- Carries one of the four feet of a wafer stage on a clean-room floor (ISO class 3) and anchors it there.
- A wedge leveller stands on it. Datum: the leveller's stud axis, with x pointing outward along the stage. The leveller's flange is 3 mm thick and covers x -62 to 105, y ±58. Four M6 screws, 16 mm long, hold it at x -53 and 97, y ±51.
- The stand's leg, 150 mm square and centred on the datum, starts 43 mm above the plate.
- Two M12 floor anchors a foot. Their nuts must be within reach of a spanner while the stage stands on the plate.
- Load: 1,300 kg of stage and 100 kg of optics, so 1,400 × 9.81 / 4 = 3.4 kN.
- Room from the datum: 335 mm outward in x, 155 mm toward the stage's long side.
- 100 a year.

The leveller covers the middle of the foot, so the anchors have to sit beside it. I put their 14 mm holes at y ±86. That is outside the leveller's flange and also outside the leg's faces at ±75, so a spanner gets to the nuts.

The outline follows from this. It is 170 mm long, 1 to 2 mm larger than the flange, and its sides slope out to ±101 at the anchors. Each anchor hole keeps 8 mm of steel to the outer edge. On about 28,000 mm² the floor sees 3,400 / 28,000 = 0.12 N/mm².

The plate is 20 mm thick. The M6 threads go right through, and a 16 mm screw uses 13 mm of them, so no screw touches the floor.

At 100 a year a flat shape is laser-cut from S235 without a die. Holes and threads are made in a jig, and tumbling takes off the burrs. Nickel plating keeps the steel from rusting on a floor that is wiped.

The model, in FreeCAD:

```python
"""Floor plate."""

import FreeCAD as App
import Part
from FreeCAD import Vector

FOOT_T = 20
ANCHOR_D = 14
FOOT_CORNERS = [(107, 59), (17, 101), (-21, 101), (-63, 59)]  # of one half
FOOT_SCREWS = [Vector(x, y, 0) for x in (-53, 97) for y in (-51, 51)]
ANCHORS = [Vector(-2, y, 0) for y in (-86, 86)]


def holes(points, d, depth):
    return [Part.makeCylinder(d / 2, depth, p) for p in points]


corners = FOOT_CORNERS + [(x, -y) for x, y in FOOT_CORNERS[::-1]]
outline = Part.makePolygon([Vector(x, y, 0) for x, y in corners + corners[:1]])
plate = Part.Face(outline).extrude(Vector(0, 0, FOOT_T))

result = plate.cut(holes(ANCHORS, ANCHOR_D, FOOT_T) + holes(FOOT_SCREWS, 6, FOOT_T))
Part.show(result)
```
